Fourteen ultrasonic sensors look out through the skirt of a hospital robot. Each needs a holder; that makes 280 a year.

- Wall: 3 mm ABS with a 22 mm hole. Inside it is flat in some places and curved in others, down to a radius of about 120 mm. One holder must suit all.
- Sensor: a 16 mm can in a rubber sleeve of 18.6 mm outside and 12 mm length, 14 g. Its face must stay behind the wall, and its sound needs a clear, widening way out.
- The sensor is pushed in and changed from inside.
- A cable runs along the wall 32 mm above the hole's centre.
- Nothing may stand out from the skirt, which is wiped daily. The holder's front is seen.

The holder has to centre itself in the hole, grip rubber and shape the sound's way out. One turned form does all three.

A 21.7 mm spigot enters the hole and ends short of the outer face. Behind it a 27 mm flange is bonded to the wall's inside. On the 120 mm curve the flange stands off by up to 13.5² / (2 x 120) = 0.8 mm, which the adhesive fills, so one shape serves everywhere.

The seat is 18 mm for the 18.6 mm sleeve. The rubber is squeezed 0.3 mm all round and holds the sensor without a screw, and a lip with a 15 mm opening stops it. From there the way out widens to 19 mm. A chamfer at the rear leads the sleeve in.

I sinter it in PA12: 280 small pieces nest in a few builds and need no mould. Black paint closes the surface for wiping.

The model, in OpenSCAD:

```openscad
// Sonar holder.

$fn = 96;

GLUE = 0.15;
SONAR_HOLE = 22;
SONAR_SEAT = 18;
SONAR_SET = 3;
HOLDER_R = SONAR_HOLE / 2 + 2.5;

// A short horn. Its spigot is bonded into the skirt's hole.
module sonar_holder() {
    spigot = SONAR_HOLE / 2 - GLUE;
    seat = SONAR_SEAT / 2;
    rotate_extrude()
        polygon([
            [spigot - 1.2, 2],
            [spigot - 0.3, 2],
            [spigot, 1.7],
            [spigot, 0],
            [HOLDER_R, 0],
            [HOLDER_R, -2],
            [seat + 2.5, -4],
            [seat + 2.5, -16],
            [seat + 0.6, -16],
            [seat, -15],
            [seat, -SONAR_SET],
            [seat - 1.5, -SONAR_SET],
            [seat - 1.5, 1 - SONAR_SET]
        ]);
}

sonar_holder();
```
